This door closes the right half of a delivery drone's belly and continues the curve of the 1.5 mm shell around it. Lengths run forward from the opening's tail edge, widths from the centre plane, heights from the hinge axis. The half opening is 382 mm long, 180 mm wide at the tail and 190 mm from 114 mm on; the belly lies about 40 mm down at mid length. Two sprung hinges of 0.3 N m turn about an axis 160 mm out. Their leaves sit 144 and 324 mm forward and 5 mm down, each with two 2.9 mm tapping screws 20 mm apart, 146 mm out. Shut, the door rests under a fixed ledge 9 mm down, beside a 4 mm bolt, 10 mm out and 17 mm down, that slides lengthwise from the front: its tip stands at 376 mm when shot and at 381 mm when drawn. A cargo door above pushes it about 70 degrees open. It meets rain and a 16 m/s airstream. We need 60 a year.

The door is held by two hinges and by one front corner, so the tail end of its free edge can twist in the wind. A closed section resists that best: a hollow box rib, 40 mm wide with 1.2 mm walls, runs 323 mm along the door just inside the hinges, with the skin as its floor.

A curved skin with ribs, posts and a box in one piece suits powder-printed PA12, and 60 a year don't pay for a mould. The box is open at its ends, and 8 mm holes through the hinge ribs let the powder out.

The skin is 1.5 mm thick to match the shell, with a 1.5 mm gap at the front, at the tail and to the other door. Along the outer edge the gap is 3 mm: as the door starts to open, this edge rises inside the shell and swings outward, and in the front half a 1.5 mm gap would leave only about 0.1 mm, less than a print's tolerance. The 3 mm gap leaves about 0.8 mm. A 2.5 mm rib stiffens the free edge, and a 4 mm rib at each hinge carries the spring's moment across. Screw posts have 2.3 mm pilot holes. The 5 mm lug meets the ledge with its top, which lines up its 8 x 5.4 mm slot with the 4 mm bolt, so the bolt runs free.

CAD program (build123d, mm):

```python
"""Right belly door.

It is drawn in the frame BAY: u (x) runs forward, with the opening's tail edge at 206; y runs to the left from the
centre plane, so this door lies at negative y; w (z) runs up, with the hinge axis at 162.
"""

import math
from bisect import bisect
from functools import cache
from itertools import accumulate
from build123d import *

SIDES = (1, -1)
PILOT = 2.3  # for 2.9 thread-forming screws
BAY_SLOPE, HULL_SLOPE = 33, 20
FRONT_U, FRONT_W, FRONT_A = 666, 199, 604  # one point, in BAY and along the shell's frame HULL, that ties the two together
TAIL = -228
NOSE = 985
SKIN = 1.5
DRAFT = 3
BREADTH = ((-170, 111), (-60, 174), (100, 203), (320, 211), (560, 209), (720, 195), (850, 162), (940, 102))
CROWN = ((-170, 66), (-60, 140), (100, 209), (300, 246), (500, 225), (700, 160), (860, 90), (940, 46))
KEEL = ((-170, 80), (-60, 136), (100, 168), (260, 156), (420, 122), (600, 73), (780, 40), (920, 19))
FULLNESS = {1: 2.8, -1: 4.2}  # of the upper and the lower sections; 2 is an ellipse
HATCH, HATCH_R, HATCH_GAP = ((206, 180), (320, 190), (588, 190)), 10, 1.5  # half the belly's opening, in u and y
EDGE_TRIM = 1.5  # added to the gap along the outer edge, which swings outward as it rises
BELLY_HINGE_U = (350, 530)
BELLY_AXIS = (160, 162)
BELLY_RIB = 135
BELLY_BOX, BOX_WALL, BOX_HOLE = (255, 578, 100), 1.2, (8, 122, 136)  # the door's box rib: from, to, inner side; its powder holes: diameter, y, w
BELLY_STOP_W = 153
BOLT_AT = (10, 145)
BOLT_LUG = (581, 586)
LEAF_SCREWS = 20
LEAF_IN = 14
LEAF_DOWN = 5
BAY = Rot(0, -BAY_SLOPE, 0)
HULL = BAY * Pos(FRONT_U, 0, FRONT_W) * Rot(0, BAY_SLOPE - HULL_SLOPE, 0) * Pos(-FRONT_A, 0, 0)
HUNG = (Align.CENTER, Align.CENTER, Align.MAX)
CUT = Mode.SUBTRACT


def sin(degrees):
    return math.sin(math.radians(degrees))


def cos(degrees):
    return math.cos(math.radians(degrees))


def rounded(corners, r):
    """A polygon with all corners rounded."""
    turn = sum(p[0] * q[1] - p[1] * q[0] for p, q in zip(corners, [*corners[1:], corners[0]]))
    with BuildSketch() as shape:
        Polygon(*(corners if turn > 0 else corners[::-1]), align=None)
        if r:
            fillet(shape.vertices(), r)
    return shape.sketch


def block(x0, x1, y0, y1, z0, z1):
    return Solid.make_box(x1 - x0, y1 - y0, z1 - z0, Plane((x0, y0, z0)))


def rod(d, start, way, length):
    return Solid.make_cylinder(d / 2, length, Plane(start, z_dir=way))


def station(angle):
    """Stations lie closer toward the round ends."""
    return (NOSE + TAIL) / 2 - (NOSE - TAIL) / 2 * math.cos(angle)


@cache
def fair_line(offsets):
    """A fair curve through (station, size), which closes round at tail and nose."""
    knots = [0, *(math.acos((NOSE + TAIL - 2 * a) / (NOSE - TAIL)) for a, _ in offsets), math.pi]
    curve = Edge.make_spline([Vector(400 * t, v) for t, v in zip(knots, (0, *(v for _, v in offsets), 0))], parameters=knots)
    return [Vector(station(p.X / 400), p.Y) for p in (curve @ (k / 800) for k in range(801))]


def size_at(offsets, a):
    line = fair_line(offsets)
    k = bisect(line, a, key=lambda p: p.X)
    p, q = line[k - 1], line[k]
    return p.Y + (q.Y - p.Y) * (a - p.X) / (q.X - p.X)


def skin_line(a, side):
    """400 steps across the upper (1) or lower (-1) skin at station a, from the left seam to the right one."""
    half, high, power = size_at(BREADTH, a), size_at(CROWN if side > 0 else KEEL, a), 2 / FULLNESS[side]
    rises = [high * sin(0.45 * k) ** power if 0 < k < 400 else 0 for k in range(401)]
    return [Vector(a, (half - h * math.tan(math.radians(DRAFT))) * math.copysign(abs(cos(0.45 * k)) ** power, 200 - k) * (k != 200), side * h)
            for k, h in enumerate(rises)]


def section(a, side, wall, flat):
    """The outline at station a; with wall, that of the room inside, which reaches 1 past the seam."""
    line, ahead = skin_line(a, side), skin_line(a + 0.2, side)
    run = [0, *accumulate((q - p).length for p, q in zip(line, line[1:]))]
    points = []
    for step in range(21):
        k = min(bisect(run, s := run[-1] * step / 20), 400)
        across = line[k] - line[k - 1]
        inward = (ahead[k] - line[k]).cross(across).normalized() * side
        p = line[k - 1] + across * ((s - run[k - 1]) / across.length) + inward * wall
        points.append(Vector(a + flat * wall if flat else p.X, p.Y, p.Z if 0 < step < 20 else -side * bool(wall)))
    ways = [Vector(0, -sin(DRAFT), way * side * cos(DRAFT)) * (run[-1] / 20) for way in SIDES]
    return Wire([Edge.make_spline(points, ways, parameters=list(range(21)), scale=False), Edge.make_line(points[-1], points[0])])


@cache
def hull(side, wall=0.0):
    """The body above or below the seam, or the room inside its skin."""
    return Solid.make_loft([section(station(0.08 + (math.pi - 0.16) * k / 36), side, wall, (k == 0) - (k == 36)) for k in range(37)])


def hatch_outline():
    return rounded([*HATCH, *((u, -y) for u, y in reversed(HATCH))], HATCH_R)


@cache
def make_left_belly_door():
    """In BAY. The skin of the belly, with a rib along its free edge, a rib and a pad for each hinge, a box rib against twist, and a lug that is its stop and takes its bolt."""
    (y, w), (start, end, inner) = BELLY_AXIS, BELLY_BOX
    rib = rounded([(4, 100), (y - 20, 100), (y - 20, w - LEAF_DOWN - 9), (50, BELLY_RIB), (4, BELLY_RIB)], 0)
    with BuildSketch() as box:
        add(rib)
        split(bisect_by=Plane.YZ.offset(inner))
        offset(amount=-BOX_WALL, mode=CUT)
    with BuildPart() as room:
        add(BAY.inverse() * HULL * hull(-1, SKIN))
        for u in BELLY_HINGE_U:
            extrude(Plane.YZ.offset(u) * rib, amount=2, both=True, mode=CUT)
            add(block(u - LEAF_SCREWS / 2, u + LEAF_SCREWS / 2, y - 22, y - 18, 100, w - LEAF_DOWN - 8), mode=CUT)
            add([block(u + du - 4, u + du + 4, y - 22, y - 6, 100, w - LEAF_DOWN) for du in (-LEAF_SCREWS / 2, LEAF_SCREWS / 2)], mode=CUT)
        add(block(HATCH[0][0] + 4, HATCH[-1][0] - 6, 4, 6.5, 100, BELLY_RIB + 3), mode=CUT)
        extrude(Plane.YZ.offset(start) * box.sketch, amount=end - start, mode=CUT)
        add(block(*BOLT_LUG, 3, 2 * BOLT_AT[0] - 3, 100, BELLY_STOP_W), mode=CUT)
    with BuildPart() as part:
        with BuildSketch(Plane.XY.offset(100)):
            add(Pos(0, -EDGE_TRIM) * hatch_outline())
            offset(amount=-HATCH_GAP)
            split(bisect_by=Plane((0, HATCH_GAP / 2, 0), z_dir=(0, 1, 0)))
        extrude(amount=85)
        add(BAY.inverse() * HULL * hull(-1), mode=Mode.INTERSECT)
        add([room.part, *(rod(BOX_HOLE[0], (u - 3, *BOX_HOLE[1:]), (1, 0, 0), 6) for u in BELLY_HINGE_U)], mode=CUT)
        with Locations([(u + s * LEAF_SCREWS / 2, y - LEAF_IN, w - LEAF_DOWN) for u in BELLY_HINGE_U for s in SIDES]):
            Cylinder(PILOT / 2, 10, align=HUNG, mode=CUT)
        with BuildSketch(Plane.YZ.offset(BOLT_LUG[0])):
            with Locations(BOLT_AT):
                SlotOverall(8, 5.4)
        extrude(amount=BOLT_LUG[1] - BOLT_LUG[0], mode=CUT)
    return part.part


@cache
def make_right_belly_door():
    with BuildPart() as part:
        add(mirror(make_left_belly_door(), Plane.XZ, mode=Mode.PRIVATE))
    return part.part


result = make_right_belly_door()
```
